Each bin in a refrigerator's doors hangs on two small supports, one on each side; with five bins that makes ten, or three million a year. The support sits on a 1.2 mm polystyrene wall with two 4 mm holes, 14 mm apart on a level line, and the wall's back can be reached until foam is poured there. The wall leans 5°, so that it draws away from the bin towards the cabinet; distances from it are taken at the support's middle. The bin's hook drops over it from above: it is 34 mm long inside and open below, its sides hang 9.8 mm under its web, and it reaches to 4.7 mm from the wall, while the bin's body starts 13.7 mm from the wall; a full bin weighs 68 N, 3 N of it the bin's own, so 34 N presses down on each support.

The load is small but hangs off a thin wall, so the lug needs a broad foot and a fixing that can't work loose. It is moulded in HIPS, like the wall, and its two pegs are heat staked to 8 mm heads behind it. The foam then locks them in.

The body is 32 mm long and stands square to the leaning wall, which gives the hook 0.2 mm of play at the end towards the cabinet and 1.3 mm at the other. It stands out 10 mm, 3.7 mm short of the bin at its middle and 2.4 mm at its nearer end. The hook bears on the outer 5.3 mm, about 7.3 mm from the wall. That gives 34 x 7.3 = 250 Nmm, which the pegs hold against the foot's lower edge, 5 mm below them: 50 N, or 2.1 MPa in two 3.9 mm pegs. Shear adds 1.4 MPa.

The body is hollow from its free end, with 2.2 mm walls and a 2 mm foot, so that it cools evenly and parts from a simple two-plate mould.

The part in FreeCAD (millimetres):

```python
"""Bin lug, drawn as staked: z = 0 is the wall's face, and z points away from the wall.

Its two pegs are moulded straight, 7 mm long, and heat staked behind the wall, the door's liner.
"""

import math

import FreeCAD as App
import Part
from FreeCAD import Vector

DOOR_LINER_T = 1.2
LUG = (32, 10, 10)
PEG_D = 4
PEG_PITCH = 14
PEG_HEAD = (8, 1.6)


def prism(points, direction):
    return Part.Face(Part.makePolygon(points + points[:1])).extrude(direction)


def tub(a, b, depth, corner, draft):
    """Drafted block that stands on z = 0, with round corners."""
    inset = depth * math.tan(math.radians(draft))
    x, y = a / 2 - corner, b / 2 - corner
    along_x = prism(
        [
            Vector(-x, -b / 2, 0),
            Vector(-x, b / 2, 0),
            Vector(-x, b / 2 - inset, depth),
            Vector(-x, -b / 2 + inset, depth),
        ],
        Vector(2 * x, 0, 0),
    )
    along_y = prism(
        [
            Vector(-a / 2, -y, 0),
            Vector(a / 2, -y, 0),
            Vector(a / 2 - inset, -y, depth),
            Vector(-a / 2 + inset, -y, depth),
        ],
        Vector(0, 2 * y, 0),
    )
    quarter = Part.makeCone(corner, corner - inset, depth, Vector(0, 0, 0), Vector(0, 0, 1), 90)
    corners = [
        quarter.rotated(Vector(0, 0, 0), Vector(0, 0, 1), angle).translated(Vector(cx, cy, 0))
        for angle, cx, cy in ((0, x, y), (90, -x, y), (180, -x, -y), (270, x, -y))
    ]
    return along_x.multiFuse([along_y] + corners).removeSplitter()


def flipped(body):
    return body.rotated(Vector(0, 0, 0), Vector(1, 0, 0), 180)


def staked_peg():
    (d, high), r = PEG_HEAD, PEG_D / 2 - 0.05
    shank = Part.makeCylinder(r, DOOR_LINER_T)
    head = Part.makeCone(d / 2, d / 2 - 0.6, high, Vector(0, 0, DOOR_LINER_T))
    return shank.fuse(head)


peg = flipped(staked_peg())

length, width, height = LUG
pocket = flipped(tub(length - 4.4, width - 4.4, height - 2, 1, draft=0.5))

result = (
    tub(length, width, height, 3, draft=0.5)
    .cut(pocket.translated(Vector(0, 0, height)))
    .multiFuse(
        [
            peg.translated(Vector(-PEG_PITCH / 2, 0, 0)),
            peg.translated(Vector(PEG_PITCH / 2, 0, 0)),
        ]
    )
    .removeSplitter()
)
Part.show(result)
```
